This plate is the lower end of the right thigh link and carries the knee axle. Datum: knee axis and the plate's inner face.

- Above: the thigh block, 40 wide and 18 thick, is cut down to its inner 9 mm from 34 to 80 above the axis. It has four M4 threads there, 12 either side of the middle, 42 and 72 above the axis.
- Axle: 19 mm pilot, 50 mm head against the inner face, four M5 screws on a 38 circle, the first straight ahead.
- Two 8 mm stop dowels, 16 from the axis: one 44° from straight down toward the rear, one opposite.
- The shank turns outside, its inner face 20 from the datum. A 10 mm stop pin stands toward it, 40 below and 25 ahead of the axis, held by an M5 screw from inside.

The stops take 50 N m, which is 1.25 kN on the pin. One needed.

The wearer swings this plate, so it is 6061-T6, milled from both sides out of plate and 18 mm thick like the block above.

From 34 to 80 mm above the axis its inner half is cut away, so it laps the thigh block flush. Four counterbored M4 screws hold the lap. With 50 N m on it, the 9 mm section through the screw holes sees about 32 MPa, and each screw about 650 N.

The head is a 27.5 mm radius round the axle's bore, M5 threads and dowel holes. A tail reaches forward and down to carry the stop pin, with 10 to 11 mm of metal in front of and below it. The pin sits in a 10.1 mm pocket 13 mm deep, so the pocket's wall takes the side push. The M5 screw passes through the 5 mm floor and only keeps the pin in.

CAD program (CadQuery, mm):

```python
"""Right knee plate."""

import math
import cadquery as cq

CLEAR = {4: 4.5, 5: 5.5}
COUNTERBORE = {4: 8}
LEAD_IN = 0.5
LAP_SUNK = 4.5
CORNER = 5.5
LINK_T = 18
HEAD_R = 27.5
STEM_W = 40
AXLE_SEAT = 19
AXLE_PCD = 38
STOP_PIN = 8
STOP_R = 16
KNEE_RANGE = (0, 90)
KNEE_OVERRUN = 2  # degrees that the shank's slots for the dowels run on past the straight knee, so that the 10 mm pin stops it
CROSSHEAD_W = 100
KNEE_LAP = (34, 80)
LAP_SCREW_X = 12
LAP_SCREW_IN = 8
KNEE_PIN_D = 10
KNEE_PIN_DOWN = 40
KNEE_PIN_SEAT = 13
KNEE_PIN_SEAT_D = 10.1
KNEE_PIN_X = (STEM_W + KNEE_PIN_D) / 2
TAIL_FRONT, TAIL_BACK, TAIL_L = 40, 12, 56


def both(*points):
    """The points and their mirror images across the Y axis."""
    return [(s * x, y) for x, y in points for s in (1, -1)]


def opposite(angle):
    """The two dowels stand opposite each other, so that they stop the bent knee without pushing the axle sideways."""
    return angle, angle + 180


def pin_spot(angle):
    """Where a stop dowel stands, that far round from -Y toward -X, the right plate's rear."""
    return -STOP_R * math.sin(math.radians(angle)), -STOP_R * math.cos(math.radians(angle))


KNEE_PIN = (sum(KNEE_RANGE) - KNEE_OVERRUN) / 2


def lap_screws(lap):
    return both((LAP_SCREW_X, lap[0] + LAP_SCREW_IN), (LAP_SCREW_X, lap[1] - LAP_SCREW_IN))


def from_axle(edge):
    return math.hypot(edge.Center().x, edge.Center().y)


def make_right_knee_plate():
    head = cq.Workplane(cq.Plane((0, 0, 0), (0, 1, 0), (0, 0, 1))).circle(HEAD_R).extrude(LINK_T)
    stem = cq.Workplane("XY").box(STEM_W, KNEE_LAP[1], LINK_T, centered=(True, False, False))
    tail = (
        cq.Workplane("XY")
        .polyline([(0, 0), (TAIL_BACK, -TAIL_L), (TAIL_FRONT, -TAIL_L), (TAIL_FRONT, -KNEE_PIN_DOWN), (STEM_W / 2, 0)])
        .close()
        .extrude(LINK_T)
    )
    part = head.union(stem).union(tail)

    # inside corners rounded for the cutter, outside corners for the hand
    part = part.edges("|Z").filter(lambda e: abs(from_axle(e) - HEAD_R) < 0.01).fillet(CORNER)
    part = part.edges("|Z").filter(lambda e: from_axle(e) > HEAD_R + 12).fillet(2)

    # half the thickness away at the lap
    lap = (
        cq.Workplane("XY", origin=(0, KNEE_LAP[0], 0))
        .box(2 * CROSSHEAD_W, KNEE_LAP[1] - KNEE_LAP[0], LINK_T / 2, centered=(True, False, False))
    )
    part = part.cut(lap)

    # the axle's pilot bore and the threads of its four screws
    part = (
        part.faces("<Z").workplane(origin=(0, 0, 0))
        .cskHole(AXLE_SEAT, AXLE_SEAT + 2 * LEAD_IN, 90)
        .polarArray(AXLE_PCD / 2, 0, 360, 4)
        .hole(5, 15)
    )

    # the stop dowels, the lap's screws and the knee pin's seat
    return (
        part.faces(">Z").workplane(origin=(0, 0, LINK_T))
        .pushPoints([pin_spot(a) for a in opposite(KNEE_PIN)])
        .cskHole(STOP_PIN, STOP_PIN + 2 * LEAD_IN, 90)
        .pushPoints(lap_screws(KNEE_LAP))
        .cboreHole(CLEAR[4], COUNTERBORE[4], LAP_SUNK)
        .pushPoints([(KNEE_PIN_X, -KNEE_PIN_DOWN)])
        .cskHole(KNEE_PIN_SEAT_D, KNEE_PIN_SEAT_D + 2 * LEAD_IN, 90, KNEE_PIN_SEAT)
        .pushPoints([(KNEE_PIN_X, -KNEE_PIN_DOWN)])
        .hole(CLEAR[5])
    )


result = make_right_knee_plate()
```
